Behind the right flank of a formed plastic hatch, 0.9 mm thick, something must take the two screws of a latch keeper. They are 2.9 mm tapping screws, 11 mm apart in a level line, its middle 42 mm up the flank from the hatch's lower edge, which climbs at 19 degrees, and they reach about 10 mm past the skin's inner face. That face is curved in both directions, and its surface is given. The latch pulls along the skin toward the edge with up to 200 N each time the hatch is shut, several times a day. The number needed is 100 a year.

A skin of 0.9 mm holds less than one turn of thread, so the screws need depth behind it. I make a block 24 mm by 30 mm and about 12 mm deep, bonded to the skin. The bond sees 200 / (24 × 30) = 0.28 MPa.

Its outer face copies the hatch's inside with an allowance for adhesive, so the bond line stays even over the double curve. That face is the reason for sintering it in PA12: milling would need a shaped cut for a part of a few grams, and a mould wouldn't pay for 100. Two 2.2 mm pilot holes, 11 mm apart, run right through, so the screws cut their own thread along the whole 10 mm and can't bottom.

The model, in CadQuery:

```python
"""Right hatch pad."""

import math
import cadquery as cq

GLUE = 0.1  # bond line
PILOT = {2.2: 1.7, 2.9: 2.2}  # holes for self-tapping screws
POD_MID = 790  # widest line and thrust line
HATCH_WALL = 0.9
POD_DRAFT = 3
POD_ROWS = [(-799, 5, 781, 797, 2.4, 0), (-795, 17, 757, 810, 2.5, 0), (-784, 32, 724, 829, 2.6, 0), (-760, 53, 674, 863, 2.7, 0), (-700, 88, 594, 938, 2.9, 0),
            (-600, 129, 549, 1029, 3.2, 0), (-480, 157, 547, 1096, 3.3, 0), (-370, 164, 551, 1116, 3.4, 0), (-280, 159, 554, 1106, 3.5, 0), (-200, 151, 556, 1082, 3.6, 0),
            (-80, 141, 558, 1040, 3.7, 0), (100, 129, 562, 997, 3.5, 3), (200, 119, 583, 965, 3.2, 3), (300, 107, 637, 942, 3.4, 3), (420, 88, 712, 916, 4.4, 3)]
SEAM_NOSE = (-800, 0, 795)
SEAM_ANGLE = 19
HATCH_LATCH, HATCH_LATCH_X = (70, 48, 22, 4.5, 520), -303
LATCH_END = 6


def sin(angle):
    return math.sin(math.radians(angle))


def cos(angle):
    return math.cos(math.radians(angle))


def tan(angle):
    return math.tan(math.radians(angle))


def even(rows, count):
    """Rows at steps that grow evenly from the nose, on curves that pass through the given ones and never overshoot."""
    steps = [math.hypot(b[0] - a[0], max(abs(v - u) for u, v in zip(a[1:], b[1:]))) for a, b in zip(rows, rows[1:])]
    rates = [[(v - u) / h for u, v in zip(a, b)] for a, b, h in zip(rows, rows[1:], steps)]
    slopes = [rates[0], *([2 * p * q / (p + q) if p * q > 0 else 0 for p, q in zip(a, b)] for a, b in zip(rates, rates[1:])), rates[-1]]
    out = []
    for i in range(count):
        s, k = (0.3 * i / (count - 1) + 0.7 * (i / (count - 1)) ** 2) * sum(steps), 0
        while k < len(steps) - 1 and s > steps[k]:
            s, k = s - steps[k], k + 1
        t, h = s / steps[k], steps[k]
        out.append([(1 + 2 * t) * (1 - t) ** 2 * a + t * (1 - t) ** 2 * h * p + t * t * (3 - 2 * t) * b + t * t * (t - 1) * h * q
                    for a, b, p, q in zip(rows[k], rows[k + 1], slopes[k], slopes[k + 1])])
    return out


def flank(x, half, belly, top, fullness, draft):
    """The right half of a pod section, from the back to the belly: points at even steps, each with the way along the curve."""
    fine = []
    for k in range(401):
        out = sin(k * 0.45) ** (2 / fullness) if 0 < k < 400 else 0
        high = top - POD_MID - tan(draft) * half * out if k < 200 else belly - POD_MID + tan(POD_DRAFT) * half * out
        fine.append(cq.Vector(x, half * out, POD_MID + high * abs(cos(k * 0.45)) ** (2 / fullness)))
    run = [0]
    for a, b in zip(fine, fine[1:]):
        run.append(run[-1] + (b - a).Length)
    between = []
    for k in range(1, 16):
        s = run[-1] * k / 16
        i = sum(r <= s for r in run) - 1
        way = (fine[i + 1] - fine[i]).normalized()
        between.append((fine[i] + way * (s - run[i]), way))
    return [(fine[0], cq.Vector(0, cos(draft), -sin(draft))), *between, (fine[-1], cq.Vector(0, -cos(POD_DRAFT), -sin(POD_DRAFT)))]


def pod_flanks():
    return [flank(*row) for row in even(POD_ROWS, 26)]


def pod_body(inset=0.0):
    """The pod's outer form, or what lies so far inside it."""
    flanks, sections = pod_flanks(), []
    for fore, here, aft in zip([flanks[0], *flanks], flanks, [*flanks[1:], flanks[-1]]):
        normals = [cq.Vector(0, -way.z, way.y) for _, way in here]
        slopes = [(b - a).dot(normal) / (b.x - a.x) for (a, _), (b, _), normal in zip(fore, aft, normals)]
        shift = slopes[8] / math.hypot(1, slopes[8])
        normals[0], normals[-1] = (cq.Vector(0, 0, 1 / normal.z) for normal in (normals[0], normals[-1]))  # the ends stay on the centre plane
        points = [p + (cq.Vector(shift, 0, 0) - normal * (math.hypot(1, slope) - slope * shift)) * inset for (p, _), normal, slope in zip(here, normals, slopes)]
        step = sum((b - a).Length for a, b in zip(points, points[1:])) / 16
        edge = cq.Edge.makeSpline(points, tangents=[here[0][1] * step, here[-1][1] * step], parameters=list(range(17)), scale=False)
        sections.append(cq.Wire.assembleEdges([edge, edge.mirror("XZ")]))
    return cq.Solid.makeLoft(sections)


def pod_room(wall):
    """What frames and pads may fill."""
    return pod_body(wall + 2 * GLUE)


def seam_z(x):
    return SEAM_NOSE[2] + (x - SEAM_NOSE[0]) * tan(SEAM_ANGLE)


def flank_point(x, z):
    """Where the right flank lies, and its outward normal."""
    body = pod_body()
    inside = cq.Edge.makeLine(cq.Vector(x, 0, z), cq.Vector(x, 300, z)).intersect(body)
    point = max((vertex.Center() for vertex in inside.Vertices()), key=lambda p: p.y)
    normal = cq.Workplane(obj=body).faces(">Y").val().normalAt(point)
    return point, normal * math.copysign(1, normal.y)


def hatch_latch_place():
    """On the right flank, across the seam: x up, z outward."""
    point, normal = flank_point(HATCH_LATCH_X, seam_z(HATCH_LATCH_X))
    plane = cq.Plane(origin=point + normal * 0.25, xDir=cq.Vector(0, -normal.z, normal.y), normal=normal)
    return cq.Location(plane) * cq.Location((0, 0, 0), (0, 1, 0), 0.65)


def latch_holes(size, end):
    """The two screws of the housing (end -1) or of the keeper (end 1)."""
    return [(end * (size[end > 0] - LATCH_END), way * size[2] / 4) for way in (-1, 1)]


def flank_pad(end, wall):
    """Takes a latch's screws behind the skin"""
    holes = latch_holes(HATCH_LATCH, end)
    room = pod_room(wall).moved(hatch_latch_place().inverse)
    return (
        cq.Workplane("XY")
        .pushPoints([(holes[0][0], 0)])
        .rect(24, HATCH_LATCH[2] + 8)
        .extrude(-15)
        .intersect(cq.Workplane(obj=room))
        .pushPoints(holes)
        .hole(PILOT[2.9])
    )


def make_right_hatch_pad():
    return flank_pad(1, HATCH_WALL)


result = make_right_hatch_pad()
```
